Design the needle for a needle scaler. Each tool holds 23 and we build 4,000 tools a year, so 92,000 are needed before spares.

Start from the anvil's flat face, which strikes the needle's rear end. The needle hangs in a holder plate with 3.2 mm holes, countersunk at 60 degrees to 4.2 mm. The countersink's wide end is 7.5 mm ahead of the anvil, and the needle must be free to slide 6 mm. Neighbouring holes are as close as 4.7 mm. The tool's mouth is 112 mm ahead of the anvil, and the tip has to reach at least 60 mm beyond it, with something to spare for wear.

It gets its share of a 1.8 J blow some 4,000 times a minute, and scrapes rust, paint and mill scale in the wet.

The needle has to be cheap to replace in numbers, hard at the tip and safe at the head. I cut it from C45 wire, head it, harden it to 50 HRC and blacken it.

A 3 mm shank has 0.2 mm of play in its hole. The reach asks for 112 + 60 = 172 mm, and 180 mm leaves 8 mm for wear.

The head is 4.2 mm across, with a 60 degree cone that sits fully in the countersink. Above the cone it is 1.5 mm high, which is the 7.5 mm of room less the 6 mm of slide. At that diameter, heads 4.7 mm apart don't touch. The head takes up only about 4.4 mm of wire, or 1.5 diameters, so one blow of the header forms it without buckling. A 0.3 mm chamfer takes the edge off the struck end.

The part in CadQuery (millimetres):

```python
"""Needle, standing on its tip at z = 0; the end that the anvil strikes is at z = NEEDLE_L."""

import math
import cadquery as cq

NEEDLE_D = 3
NEEDLE_L = 180
NEEDLE_HEAD_D = 4.2
NEEDLE_HEAD_H = 1.5
NEEDLE_CONE = 60
NEEDLE_TAPER = (NEEDLE_HEAD_D - NEEDLE_D) / 2 / math.tan(math.radians(NEEDLE_CONE / 2))
NEEDLE_OUTSIDE = [(NEEDLE_D, 0), (NEEDLE_D, NEEDLE_L - NEEDLE_HEAD_H - NEEDLE_TAPER), (NEEDLE_HEAD_D, NEEDLE_L - NEEDLE_HEAD_H),
                  (NEEDLE_HEAD_D, NEEDLE_L - 0.3), (NEEDLE_HEAD_D - 0.6, NEEDLE_L)]

result = (
    cq.Workplane("XZ")
    .polyline([(0, 0), *((d / 2, z) for d, z in NEEDLE_OUTSIDE), (0, NEEDLE_L)])
    .close()
    .revolve(360, (0, 0), (0, 1))
)
```
